The moving jaw of a carton gripper hangs from two small rail carriages. Design the piece between carriages and jaw.

Datum is the midpoint between the carriages, on their downward mounting faces. The carriages are centred at ±64 mm, 44 mm wide, each with four M5 threads 6 mm deep, 32 mm across by 36 mm along the travel. Below, two upright ribs, 12 mm thick and 70 mm long, stand at ±30 mm. Each takes two M6 screws from above, at ±22 mm along the travel. The gripper's frame leaves 284 mm of width.

Clamping a carton puts a tilting moment of about 120 N m on the piece, in the direction of travel. Everything here rides at the end of a long boom, so grams count. Sixty a year.

The job is to pass a moment from two ribs to two carriages 34 mm further out. A plain flat bar does it. In 6061 it weighs a third of steel, and it only has to be sawn, drilled in a jig and anodised.

I make it 180 × 70 × 15 mm. The width covers both carriages with 4 mm to spare, and the length matches the ribs. Each side twists under half the moment: 60,000 / (0.29 × 70 × 15²) = 13 MPa, where 6061-T6 yields at about 240 in tension. Over the 34 mm from rib to carriage it turns by 60,000 × 34 / (26,000 × 0.29 × 70 × 15³) = 0.0011 rad. That is 0.3 mm at the jaw's pad, some 250 mm below, so stiffness is ample.

Eight 5.5 mm holes take M5 × 20 screws from below, which enter the carriages by 5 of their 6 mm. Four 6.6 mm holes take the ribs' screws from above. Those heads lie between the carriages, 7 mm clear of them, so they need no counterbores.

The part in CadQuery (millimetres):

```python
"""Jaw slider. z = 0 is its underside, 15 mm below the carriages' mounting faces; y runs along the travel."""

import cadquery as cq


def both(size):
    return (-size, size)


def grid(xs, ys):
    return [(x, y) for x in xs for y in ys]


CLEAR = {3: 3.4, 4: 4.5, 5: 5.5, 6: 6.6, 8: 9, 10: 11, 12: 13.5, 16: 17.5}  # ISO 273, medium
GUIDE_20 = {"along": 36, "across": 32}
JAW_RAIL_X = 64
SLIDER = (180, 70, 15)
JAW_RIB_X = 30
JAW_RIB_TOP = both(22)

SLIDER_SPOTS = [
    (x + u, v)
    for x in both(JAW_RAIL_X)
    for u, v in grid(both(GUIDE_20["across"] / 2), both(GUIDE_20["along"] / 2))
]

slider = (
    cq.Workplane("XY")
    .box(*SLIDER, centered=(True, True, False))
    .faces(">Z")
    .workplane(origin=(0, 0, SLIDER[2]))
    .pushPoints(SLIDER_SPOTS)
    .hole(CLEAR[5])
    .faces(">Z")
    .workplane(origin=(0, 0, SLIDER[2]))
    .pushPoints(grid(both(JAW_RIB_X), JAW_RIB_TOP))
    .hole(CLEAR[6])
)

result = slider
```
